Bellows hide the rails on the front of a mill's cross beam. They need a ledge below and, turned over, the same ledge above: two per machine, 400 a year.

Datum: x from the beam's middle, y up from midway between the rails, z forward from the beam's face. For the lower ledge:

- The beam is 622 long, with its underside at y −79 and its top, where the upper ledge is screwed on, at y 70. Threads for M4 are yours to place.
- The bellows are 152 high, centred on y 0, and reach forward to z 45.5.
- Guide blocks run past as low as y −67, 4.3 clear of the face.
- The head's neck fills y ±70; its front plate passes at z 54.
- Boxes at the beam's ends begin at x ±318, with their floor at y −79.

Chips and mist fall on it.

The ledge is a channel folded from 1.5 mm steel. A 19 mm flange screws to the beam, a 52 mm floor runs flush with the beam's underside, and an 8 mm lip stands up in front of the pleats.

The head sets both limits at the front: the lip ends at y −71, 1 mm from the neck, and its face is 2 mm behind the passing plate. The floor's upper face leaves the bellows 1.5 mm.

The guide blocks sweep over the flange, so I choose M4 button heads. Sheet and head stand 3.7 mm off the beam, under the 4.3 mm gap. Five screws at 140 mm pitch hold the length.

Flange and lip are 621 mm long. Between the bends the floor alone runs on to x ±317.5, so there only half a millimetre stays open towards each box. At each bend a notch 4 mm wide and 7.5 mm long stays open, and small chips can pass it.

The model, in build123d:

```python
"""Beam strip."""

from build123d import *

UP = (0, 0, 1)
CUT = Mode.SUBTRACT
CLEAR = {3: 3.4, 4: 4.5, 5: 5.5, 6: 6.6, 8: 9, 10: 11}
SHEET, BEND_R = 1.5, 1.5
COLUMN_FRONT = 494
BEAM_L = 622
BEAM_H = 158
FRAME_Y, FRAME_LIP, STRIP_FLANGE = 442, 8, 19
BOX_X = (318, 395)


def mid(pair):
    return (pair[0] + pair[1]) / 2


def span(pair):
    return abs(pair[1] - pair[0])


def across(size):
    return (-size / 2, size / 2)


def grid(xs, ys, zs):
    """Every point with one of these x, y and z; each is a number or a list."""
    xs, ys, zs = ([v] if isinstance(v, (int, float)) else v for v in (xs, ys, zs))
    return [(x, y, z) for x in xs for y in ys for z in zs]


def lifted(points, way, by):
    return [tuple(Vector(p) + Vector(way) * by) for p in points]


STRIP_SCREWS = grid((-280, -140, 0, 140, 280), 13 - BEAM_H / 2, 0)


def facing(points, way):
    return [Location(Plane(origin=p, z_dir=way)) for p in points]


def block(x, y, z, mode=Mode.ADD):
    """A box between three pairs of coordinates."""
    with Locations((mid(x), mid(y), mid(z))):
        Box(span(x), span(y), span(z), mode=mode)


def rounds(points, way, d, depth, mode=CUT):
    """Cylinders that go in from the points, against way."""
    with Locations(*facing(points, way)):
        Cylinder(d / 2, depth, align=(Align.CENTER, Align.CENTER, Align.MAX), mode=mode)


def outline(corners, radii=None, plane=Plane.XY):
    """A polygon, with the corners of the numbers in radii rounded."""
    with BuildSketch(plane) as sketch:
        turning = sum(a[0] * b[1] - a[1] * b[0] for a, b in zip(corners, [*corners[1:], corners[0]]))
        Polygon(*(corners if turning > 0 else corners[::-1]), align=None)
        for k, radius in (radii or {}).items():
            fillet(sketch.vertices().sort_by_distance((*corners[k], 0))[0], radius)
    return sketch.sketch


def folded(line, plane):
    """The section of a bent sheet: one face follows the line, the metal lies on its left."""
    points = [Vector(p) for p in line]
    lefts = [(b - a).normalized().rotate(Axis.Z, 90) for a, b in zip(points, points[1:])]
    pairs = list(zip([lefts[0], *lefts], [*lefts, lefts[-1]]))
    other = [tuple(p + (a + b) * (SHEET / (1 + a.dot(b))))[:2] for p, (a, b) in zip(points, pairs)]
    radii = {}
    for k, (a, b) in list(enumerate(pairs))[1:-1]:
        outside = a.cross(b).Z > 0
        radii[k], radii[2 * len(line) - 1 - k] = BEND_R + SHEET * outside, BEND_R + SHEET * (not outside)
    return outline([*line, *other[::-1]], radii, plane)


OUTER_R = BEND_R + SHEET


def pierced(points, way, d):
    """Holes through the sheet that lies next to the points, on either side."""
    rounds(lifted(points, way, SHEET), way, d, 2 * SHEET)


edge, front = -BEAM_H / 2, COLUMN_FRONT - FRAME_Y
with BuildPart() as strip:
    extrude(folded([(edge + FRAME_LIP, front), (edge, front), (edge, 0), (edge + STRIP_FLANGE, 0)], Plane.YZ), amount=BEAM_L / 2 - 0.5, both=True)
    block(across(2 * BOX_X[0] - 1), (edge, edge + SHEET), (OUTER_R + 1, front - OUTER_R - 1))  # the floor runs on to the boxes
    pierced(STRIP_SCREWS, UP, CLEAR[4])

result = strip.part
```
